The motor-side cover of a robot joint reducer seats the unit on the joint's housing and holds one shaft bearing. Zero is the plane where the flexible gear's flange rests on the cover; plus is toward the output.

- Flange: 69.98 mm across, 2.4 mm thick. Behind it comes a bearing ring, 69.994 mm across. The cover centres both. Inside 52 mm, the flange's thin flexing disc lies at +2.15 mm and must not be touched.
- Shaft bearing: 32 mm outside, −3 to +4 mm, free to slide. Two nested wave washers, 31.6 mm across, push it with 119 N and fill the 1.7 mm behind it.
- Shaft seal: 20 x 30 x 4.5 mm. The shaft's set screws, at −13.5 mm, stay open.
- Housing: 74 mm pilot bore, 36.5 mm opening, flat face; eight M3 bolts on a 64 mm circle.
- The bearing ring has two opposite M3 threads on that circle, midway between bolts, to hold the unit together before mounting.
- An O-ring, 54 x 1.2 mm, seals the flange. Volume: 3,000 a year.

Two centrings, a bearing and a seal share one axis, so this is a turned part, with its seats bored in one chucking. C45 steel expands with the bearing and keeps its fit when warm; nickel plating protects it.

The floor is 4 mm thick. A rim of 74 mm outside and 70 mm inside rises 4 mm above it: enough for the flange and, past the chamfers, 0.8 mm of the bearing ring.

The bearing's bore continues up a short cone, 38 mm at its foot, so that about 4 mm of the bearing is held. The cone stops 0.65 mm short of the flexing disc. Behind the bearing, the step from 32 to 30 mm is the washers' ledge, and the 30 mm bore takes the seal. The 36 mm hub stands 5.5 mm out of the mounting face and ends well before the set screws.

Two countersunk screws go into the ring's threads. Their heads lie 1.6 mm under the mounting face, which stays flat.

The part in build123d (millimetres):

```python
"""Cover A. z = 0 is the face that seats on the joint's housing, so the brief's zero is at z = 4; +z is toward the output.

COVER_A_X and BEARING_A_X are counted from the shaft's input end.
"""

from build123d import *

EDGE = 0.3
LEAD_IN = 0.5
HOLE_EDGE = 0.2
BOLT_HOLE = 3.5
HOLE_MOUTH = BOLT_HOLE + 2 * HOLE_EDGE
HOUSING_PCD = 64
HOUSING_BOLTS = 8
KEEPERS = 2  # screws that hold the unit together until the housing's bolts go in
KEEPER_ANGLE = 2.5 * 360 / HOUSING_BOLTS
KEEPER_HOLE = 3.2
KEEPER_HEAD = 6.72  # ISO 10642
KEEPER_BORE = 7
KEEPER_CONE = 6
KEEPER_SINK = 1.6
KEEPER_BORE_DEPTH = KEEPER_SINK + (KEEPER_HEAD - KEEPER_CONE) / 2
BEARING_D = 32  # H6, for a 6804 bearing, which slides in it
SEAL_D = 30  # H8, for a lip seal 20 x 30 x 4.5, pressed in flush with the hub's end
WASHERS = 2  # nested, 120 N together: the mesh pulls the shaft with 40 N at start and stop, 77 N at most
WASHER_T = 0.4
WASHER_H = 1.3
WASHER_ROOM = WASHER_H + (WASHERS - 1) * WASHER_T
BIG_ORING = 54  # bore
BIG_CORD = 1.2
BIG_GROOVE_W = 1.6
BIG_GROOVE_DEPTH = 0.9
COVER_A_D = 74  # h7 pilot for the host
COVER_A_W = 8
COVER_A_FLOOR = 4
HUB_D = 36
HUB_A_H = 5.5
CONE_D = 38
CONE_H = 1.5
HOUSING_D = 70
COVER_A_X = 12
BEARING_A_X = 13
SEAT_A_Z = BEARING_A_X - WASHER_ROOM - COVER_A_X  # bottom of the bearing's bore in cover A


def chamfered(*corners):
    """An outline of (r, z) points from corners (r, z) or (r, z, chamfer)."""
    points = []
    for before, corner, after in zip(corners[-1:] + corners[:-1], corners, corners[1:] + corners[:1]):
        here = Vector(corner[:2])
        if len(corner) == 2:
            points.append(corner)
        else:
            points += [tuple(here + (Vector(other[:2]) - here).normalized() * corner[2])[:2] for other in (before, after)]
    return points


top = COVER_A_FLOOR + CONE_H
with BuildPart() as cover:
    with BuildSketch(Plane.XZ):
        Polygon(*chamfered(
            (SEAL_D / 2, -HUB_A_H, LEAD_IN), (HUB_D / 2, -HUB_A_H, LEAD_IN), (HUB_D / 2, 0), (COVER_A_D / 2, 0, LEAD_IN),
            (COVER_A_D / 2, COVER_A_W, LEAD_IN), (HOUSING_D / 2, COVER_A_W, EDGE), (HOUSING_D / 2, COVER_A_FLOOR),
            (CONE_D / 2, COVER_A_FLOOR), (CONE_D / 2 - CONE_H, top), (BEARING_D / 2, top, EDGE), (BEARING_D / 2, SEAT_A_Z), (SEAL_D / 2, SEAT_A_Z)), align=None)
        with Locations(((BIG_ORING + BIG_CORD) / 2, COVER_A_FLOOR)):
            Rectangle(BIG_GROOVE_W, 2 * BIG_GROOVE_DEPTH, mode=Mode.SUBTRACT)
    revolve(axis=Axis.Z)
    with Locations((0, 0, COVER_A_FLOOR)):
        with PolarLocations(HOUSING_PCD / 2, HOUSING_BOLTS):
            CounterSinkHole(BOLT_HOLE / 2, HOLE_MOUTH / 2, counter_sink_angle=90)
    with BuildSketch(Plane.XY):
        with PolarLocations(HOUSING_PCD / 2, KEEPERS, KEEPER_ANGLE):
            Circle(KEEPER_BORE / 2)
    extrude(amount=KEEPER_BORE_DEPTH, mode=Mode.SUBTRACT)
    with Locations(Plane(origin=(0, 0, KEEPER_BORE_DEPTH), x_dir=(1, 0, 0), z_dir=(0, 0, -1))):
        with PolarLocations(HOUSING_PCD / 2, KEEPERS, -KEEPER_ANGLE):
            CounterSinkHole(KEEPER_HOLE / 2, KEEPER_CONE / 2, counter_sink_angle=90)
    mouths = cover.faces().filter_by(Plane.XY).sort_by_distance((HOUSING_PCD / 2 - BOLT_HOLE, 0, 0))[0].edges()
    chamfer(mouths.filter_by(lambda edge: edge.radius < KEEPER_BORE), HOLE_EDGE)  # the holes' mouths in the mounting face

result = cover.part
```
